- Lifts and lowers the magnet unit of a gripper by air, in an 85 mm bore, over 24 mm.
- Datum: the face that lies on the unit's 3 mm steel plate (hole 19.5); z points up.
- Below the plate, an aluminium carrier has a 12 mm locating bore down to z = −12.3. An M6 x 14 screw comes up through it, reaching z = −2.95.
- A 78 x 3.5 O-ring must stay above z = 15, where a recess in the bore ends when lowered, and below z = 20.5, where the upper air enters when raised.
- One guide band: 82.4 inside, 84.8 outside, 5 wide.
- Raised, the roof is at z = 21.7 and a 26 mm boss at z = 5.7. A 29 x 1.5 rubber bumper goes between.
- 4 bar gives 2,270 N; magnets resist with 1,600 N. No air may cross.
- Keep it light. 400 a year.

A light part that slides beside a seal suits 6061-T6, turned in two chuckings and hard anodised.

The two air limits leave 5.5 mm for the seal, so its groove runs from z = 15 to 19.6. At 78.8 mm diameter it squeezes the ring by 11%. The guide band sits below, and the body is 84.4 mm across, so the band touches the bore first.

The crown ends at z = 21, 0.7 mm short of the roof. A 72 mm pocket takes out weight and lets the boss in; the bumper's seat lies at z = 4.2.

With the boss holding the middle, the thrust bends the crown round its spigot on every release. One R3 fillet eases that root and just fits within the plate's 3 mm. The 11.9 mm spigot locates the carrier and ends 0.4 mm short of its bore's floor, so the screw clamps the plate. Its thread is blind, which keeps the chambers apart.

CAD program (build123d, mm):

```python
"""Piston."""

import math
from build123d import *

HEIGHT = 70  # gripping face to mounting face
BORE = 85  # H8
STROKE = 24
DRILL_POINT = 140  # of blind holes that have no flat bottom
TAP_LEAD = 2.5  # pitches that a tap runs on past the full thread
LEAD_IN = 20  # degrees, wherever a seal enters
EDGE = 0.3  # small lead-in chamfers
M6 = (6, 1, 5)
CAP_H = 17
FLOOR = 2.05  # thickness of the gripper cap's floor, under the magnets
STEP_Z = 4  # the magnet carrier lands here
BODY_H = HEIGHT - CAP_H
BOSS_T = 21
BOSS_Z = BODY_H - BOSS_T
POLE_T = 14
BOND = 0.05
AIR_GAP = 0.2  # between magnets and floor when on
POLE_FACE_Z = FLOOR + AIR_GAP
PLATE_T = 3
PLATE_Z = POLE_FACE_Z + POLE_T + BOND
PISTON_D = BORE - 0.6  # of carrier and piston
PILOT_D, PILOT_Z = 12, 3  # takes the piston's spigot
PISTON_Z, PISTON_H = PLATE_Z + PLATE_T, 21
STEM_D, STEM_L = PILOT_D - 0.1, PISTON_Z - STEP_Z - PILOT_Z - 0.4  # the spigot
ROOT_R = 3  # one wide fillet, in the plate's hole: the crown bends here each time it bears on the bumper
SCREW_THREAD, SCREW_DRILL = 9.5, 13.5  # full thread, core; blind, so that no air crosses the piston
BAND_W, BAND_T = 5, 1.2  # this guide band and a second one on the carrier keep the metal off the bore under a one-sided pull
BAND_OD = BORE - 0.2
BAND_PLAY = 0.2
BAND_ID = BAND_OD - 2 * BAND_T
UPPER_BAND = (BAND_ID, 6.8, BAND_W + BAND_PLAY)  # groove in the piston
SEAL_GROOVE = (78.8, 15, 4.6)  # pneumatic gland: squeezed 11%, filled to 67%
CROWN_LEAD = 1
POCKET_D, POCKET_Z, POCKET_R = 72, 6.5, 1  # lightens the crown
SEAT_D = 30  # for the bumper
BUMPER_T = 1.5
SEAT_Z = CAP_H + BOSS_Z - STROKE - BUMPER_T - PISTON_Z
LEAD = math.tan(math.radians(LEAD_IN))


def point_length(d):
    """Length of a drill's point."""
    return d / 2 / math.tan(math.radians(DRILL_POINT / 2))


def tap_depth(size, full):
    """How deep the tap goes to leave this much full thread."""
    return full + TAP_LEAD * size[1]


def tapped_hole(size, full, core_depth, flat=False):
    """A blind thread over its drilled core, going down from the origin."""
    major, core, depth = size[0] / 2, size[2] / 2, tap_depth(size, full)
    with BuildPart(mode=Mode.PRIVATE) as hole:
        with BuildSketch(Plane.XZ):
            Polygon((0, 0), (0, -core_depth - (0 if flat else point_length(size[2]))), (core, -core_depth), (core, -depth),
                    (major, -depth), (major, 0), align=None)
        revolve(axis=Axis.Z)
    return hole.part


def corners(sketch, *points):
    """The sketch's vertices at these points."""
    return [v for v in sketch.vertices() if any(math.dist((v.X, v.Y), p) < 0.01 for p in points)]


rim, stem = PISTON_D / 2, STEM_D / 2
screw_hole = tapped_hole(M6, SCREW_THREAD, SCREW_DRILL, flat=True)
with BuildPart() as piston:
    with BuildSketch(Plane.XZ) as section:
        Polygon((0, -STEM_L), (stem, -STEM_L), (stem, 0),  # spigot
                (rim, 0), (rim, PISTON_H - CROWN_LEAD), (rim - CROWN_LEAD * LEAD, PISTON_H),
                (POCKET_D / 2, PISTON_H), (POCKET_D / 2, POCKET_Z), (SEAT_D / 2, POCKET_Z), (SEAT_D / 2, SEAT_Z), (0, SEAT_Z),  # crown
                align=None)
        fillet(corners(section, (stem, 0)), ROOT_R)
        fillet(corners(section, (POCKET_D / 2, POCKET_Z)), POCKET_R)
        chamfer(corners(section, (stem, -STEM_L), (rim, 0), (SEAT_D / 2, POCKET_Z), (POCKET_D / 2, PISTON_H)), EDGE)
        for d, z, width in (UPPER_BAND, SEAL_GROOVE):
            with Locations((d / 2, z)):
                Rectangle(rim - d / 2, width, align=Align.MIN, mode=Mode.SUBTRACT)
    revolve(axis=Axis.Z)
    with Locations((0, 0, -STEM_L)):
        add(screw_hole, rotation=(180, 0, 0), mode=Mode.SUBTRACT)

result = piston.part
```
